A trailer's nose rests on a tower that stands in a steel socket, and this part spreads the socket's load over the thin deck of a small crawler. The socket is 60 mm across, with a 40 mm pilot under it. Two steel stiffening ribs, 4 mm thick and 152 mm long, run across the machine 57 mm ahead of and behind the socket's centre. Slots 6 mm high grip the part at both sides; their shoulders are 185 mm apart. M5 screws go down into the body's rails 85.5 mm either side of the centre, 28.5 mm ahead and behind. The tower brings 3 kN down and 2.16 kN fore or aft, the latter 128 mm above the deck. Another plate starts 68 mm ahead of the socket's centre. Under the deck two bulkheads, 6 mm thick, cross the body 25 mm ahead of and behind that centre. It works outdoors, in 400 machines a year.

Socket and ribs are steel and have to be joined to this piece for good, so it is S355 too, laser cut at the slots' 6 mm. They are welded on, and the whole is powder coated.

The length of 122 mm comes from tipping. The pull makes 2.16 kN × 128 mm = 276 Nm about the plate's edge. The nose weight, 61 mm from that edge, takes back about 180 Nm. The screws hold the rest: about 0.48 kN on each of the far pair and 0.17 kN on each of the near pair. That needs a stiff edge, and between the rails the deck is thin there. At worst the plate tips over a bulkhead's outer face, 28 mm from the centre. The nose weight then takes back only 84 Nm, and the far pair, 56.5 mm from that face, holds the other 192 Nm with 1.7 kN on each screw. An M5 stainless screw of class 70 yields at about 6.4 kN. The length also leaves 2 mm outside each rib.

The far screw on each side bends the plate beside the socket. With 1.7 kN at some 52 mm on half the length, a section 61 x 6 mm, that gives about 240 MPa in the bare plate. The rib, 11 mm high, stiffens it, but the rib's own top then sees about 265 MPa. S355 yields at 355 MPa, so both hold.

A 40.3 mm hole centres the socket's pilot for welding, and four 5.5 mm holes take the screws. The width is 184 mm.

The part in CadQuery (millimetres):

```python
"""Socket plate."""

import cadquery as cq

CLEAR = {3: 3.4, 4: 4.5, 5: 5.5, 6: 6.6, 8: 9.0}
PLATE_T = 6
PLATE_W = 184
DECK_SCREW_X = 85.5
SOCKET_SCREW_OFFSET = 28.5
SOCKET_PLATE_L = 122
SOCKET_PILOT_D = 40

plate = (
    cq.Workplane("XY")
    .rect(PLATE_W, SOCKET_PLATE_L)
    .extrude(PLATE_T)
    .edges("|Z")
    .fillet(2)
)
plate = plate.cut(
    cq.Workplane("XY").circle(SOCKET_PILOT_D / 2 + 0.15).extrude(PLATE_T)
)
plate = plate.cut(
    cq.Workplane("XY")
    .rarray(2 * DECK_SCREW_X, 2 * SOCKET_SCREW_OFFSET, 2, 2)
    .circle(CLEAR[5] / 2)
    .extrude(PLATE_T)
)

result = plate
```
